- The oven-side skin of a drop-down, double-glazed oven door.
- Datum: x = 0 at the door's middle, z = 0 at the hinge line, depth 0 at the rim of the plastic frame, positive into the door.
- Frame: x ±173.5, z -5 to 263. Bosses for 2.9 mm screws end at depth 2.2, at x 0 and ±156, z 14 and 235. Screw heads are 2.4 mm high.
- View: 294 x 172 mm, centred at z 122.
- Glass: inner pane's face at depth 2.9. A 2 mm sponge strip, 4 mm wide, seals it and wants about 30% squeeze.
- Hinge plate: a 2 mm lug comes through at x -169.7, z 32.5 to 47.5.
- Hinge brackets: beside the frame up to z 10.
- Room beside the frame: to x ±176. On the left, the hinge plate's rivet head stands out to x -174.5, z 245 to 251.
- Oven front: two ribs press at x ±171.5, z 65 to 195, about 6 N each. Two cross ribs, at z 223 and 236, end 0.3 mm short of the liner.
- Oven air up to 230 °C; wiped often.
- 100,000 a year.

Sheet steel is the natural skin between a 230 °C oven and a plastic frame. I use 0.6 mm galvanised steel, blanked, pressed and pierced last. Zinc is near its limit here, so a heat run has to confirm it.

The seal sets the window's rim. Sunk 1.5 mm, it leaves 1.4 mm to the glass, so the 2 mm sponge is squeezed 30%. The opening matches the 294 x 172 mm view. Left as cut, its edge and the sheet's whole outer edge, side flanges included, could cut a hand that wipes the door. So the window is pierced from the oven side, which turns its burr to the glass, and all these edges are deburred after piercing.

At the six screws, dimples 2.2 mm deep sit on the bosses and bring the heads almost flush. They stand 0.2 mm proud, which leaves the upper ones only 0.1 mm to the oven's cross rib, so the first doors need a check there. Shallow grooves stiffen the sheet between window and edge. The side ones stop at x 165, so the oven's ribs meet flat metal at 171.5. Sharp bends could crack the zinc, so the side grooves have the same 1.2 mm radius as the others.

Flanges 12 mm deep run down both sides, 0.3 mm outside the frame. They keep the side edges straight against the push of the sponge. They start at z 14, above the hinge brackets, and end at z 240, below the rivet head.

A slot of 3.2 x 19 mm passes the hinge plate's lug with room all round.

The model, in FreeCAD:

```python
"""Door liner. y = 0 is the hinge line; the brief's depth 0 lies at y = 6.9, and depth runs towards -y."""

from math import radians, sqrt, tan
import FreeCAD as App
import Part
from FreeCAD import Vector

HEIGHT = 290
LINER_T = 0.6
PLATE_T = 2
WALL = 2.5
SMALL_CLEAR = 3.4
JAMB_BEAD = 2
HINGE_Y = -9.5
HINGE_Z = 27
DOOR_W = 347
DOOR_LOW = -5
DOOR_HIGH = HEIGHT - HINGE_Z
DOOR_IN = -JAMB_BEAD - HINGE_Y
DOOR_RIM = DOOR_IN - LINER_T
WINDOW_W, WINDOW_H, WINDOW_Z, WINDOW_SINK = 294, 172, 122, 1.5
LINER_X, LINER_FLANGE = DOOR_W / 2 + 0.3 + LINER_T, 12
DOOR_SCREWS, DOOR_DIMPLE = [(x, z) for z in (14, 235) for x in (-156, 0, 156)], 2.2
LUG_Z = 40
PLATE_X = -DOOR_W / 2 + WALL + 0.3
X, Y, Z = Vector(1, 0, 0), Vector(0, 1, 0), Vector(0, 0, 1)


def rounded_plate(x, z, width, height, r, depth):
    """A plate with round corners, from the inner face of the door towards -y."""
    plate = Part.makeBox(
        width, depth, height, Vector(x - width / 2, DOOR_IN - depth, z - height / 2)
    )
    return plate.makeFillet(r, [e for e in plate.Edges if e.BoundBox.YLength > depth / 2])


def flange(length, height, t):
    """A square bend of outer radius 2 t, with its leg, on the +x side."""
    r = 2 * t
    cx, cy = LINER_X - r, DOOR_IN - r
    k = sqrt(0.5)
    low = DOOR_IN - height
    z = 127 - length / 2
    a, b = Vector(cx, DOOR_IN, z), Vector(LINER_X, cy, z)
    c, d = Vector(LINER_X, low, z), Vector(LINER_X - t, low, z)
    e, f = Vector(LINER_X - t, cy, z), Vector(cx, DOOR_IN - t, z)
    outline = Part.Wire([
        Part.Arc(a, Vector(cx + r * k, cy + r * k, z), b).toShape(),
        Part.LineSegment(b, c).toShape(),
        Part.LineSegment(c, d).toShape(),
        Part.LineSegment(d, e).toShape(),
        Part.Arc(e, Vector(cx + (r - t) * k, cy + (r - t) * k, z), f).toShape(),
        Part.LineSegment(f, a).toShape(),
    ])
    leg = Part.Face(outline).extrude(Vector(0, 0, length))
    corners = [
        edge for edge in leg.Edges
        if edge.BoundBox.YMax < low + 0.01 and edge.BoundBox.ZLength < 0.01
    ]
    return leg.makeFillet(2, corners)


def mound(length, width, r, h):
    """A pad with 45 degree sides on z = 0, by the sizes of its foot."""
    if abs(length - 2 * r) < 1e-6 and abs(width - 2 * r) < 1e-6:
        return Part.makeCone(r, r - h, h)
    # a short straight root below z = 0 carries the chamfer
    root = LINER_T / 2
    if abs(width - 2 * r) < 1e-6:
        a = length / 2 - r
        p1, p2 = Vector(-a, -r, -root), Vector(a, -r, -root)
        p3, p4 = Vector(a, r, -root), Vector(-a, r, -root)
        outline = Part.Wire([
            Part.LineSegment(p1, p2).toShape(),
            Part.Arc(p2, Vector(a + r, 0, -root), p3).toShape(),
            Part.LineSegment(p3, p4).toShape(),
            Part.Arc(p4, Vector(-a - r, 0, -root), p1).toShape(),
        ])
        pad = Part.Face(outline).extrude(Vector(0, 0, h + root))
    else:
        pad = Part.makeBox(length, width, h + root, Vector(-length / 2, -width / 2, -root))
        pad = pad.makeFillet(r, [e for e in pad.Edges if e.BoundBox.ZLength > h / 2])
    return pad.makeChamfer(h, [e for e in pad.Edges if e.BoundBox.ZMin > h / 2])


def emboss(body, points, along, rise, length, width, r, h, t=LINER_T):
    """Presses mounds out of the sheet; the points lie on the face that they rise from."""
    inset = t * tan(radians(22.5))
    outer = mound(length, width, r, h)
    inner = mound(length - 2 * inset, width - 2 * inset, r - inset, h)
    turn = App.Rotation(along, rise.cross(along), rise, "ZXY")
    for p in points:
        pad = outer.copy()
        pad.Placement = App.Placement(p, turn)
        hollow = inner.copy()
        hollow.Placement = App.Placement(p - rise * t, turn)
        body = body.fuse(pad).cut(hollow)
    return body


sheet = rounded_plate(
    0, (DOOR_HIGH + DOOR_LOW) / 2, 2 * LINER_X - 4 * LINER_T, DOOR_HIGH - DOOR_LOW - 1, 2, LINER_T
)
sheet = emboss(
    sheet, [Vector(0, DOOR_RIM, WINDOW_Z)], X, -Y, WINDOW_W + 12, WINDOW_H + 12, 7, WINDOW_SINK
)
sheet = emboss(
    sheet, [Vector(x, DOOR_RIM, z) for x, z in DOOR_SCREWS], X, -Y, 13, 13, 6.5, DOOR_DIMPLE
)
sheet = emboss(
    sheet, [Vector(s * 161, DOOR_RIM, WINDOW_Z) for s in (-1, 1)], Z, -Y, 166, 8, 4, 1.2
)
for z, length, width in ((25.2, 294, 5), (222, 302, 7), (250, 330, 7)):
    sheet = emboss(sheet, [Vector(0, DOOR_RIM, z)], X, -Y, length, width, width / 2, 1)

# the feet and tops of the mounds are rounded, the rim of the sheet is not
inside = App.BoundBox(-170, 0, 0, 170, 8, 258)
sheet = sheet.makeFillet(
    1.2,
    [e for e in sheet.Edges if inside.isInside(e.BoundBox) and e.BoundBox.YLength < 0.01],
)

# side flanges keep it flat on the gasket
side = flange(226, LINER_FLANGE, LINER_T)
sheet = sheet.fuse(side).fuse(side.mirror(Vector(0, 0, 0), X))

# the window is pierced from the oven side; its edge and the sheet's outer edge are deburred
sheet = sheet.cut(rounded_plate(0, WINDOW_Z, WINDOW_W, WINDOW_H, 3, 5))
sheet = sheet.cut(rounded_plate(PLATE_X + PLATE_T / 2, LUG_Z, PLATE_T + 1.2, 19, 0.5, 5))
for x, z in DOOR_SCREWS:
    sheet = sheet.cut(Part.makeCylinder(SMALL_CLEAR / 2, 6, Vector(x, DOOR_IN + 1, z), -Y))

result = sheet
Part.show(result)
```
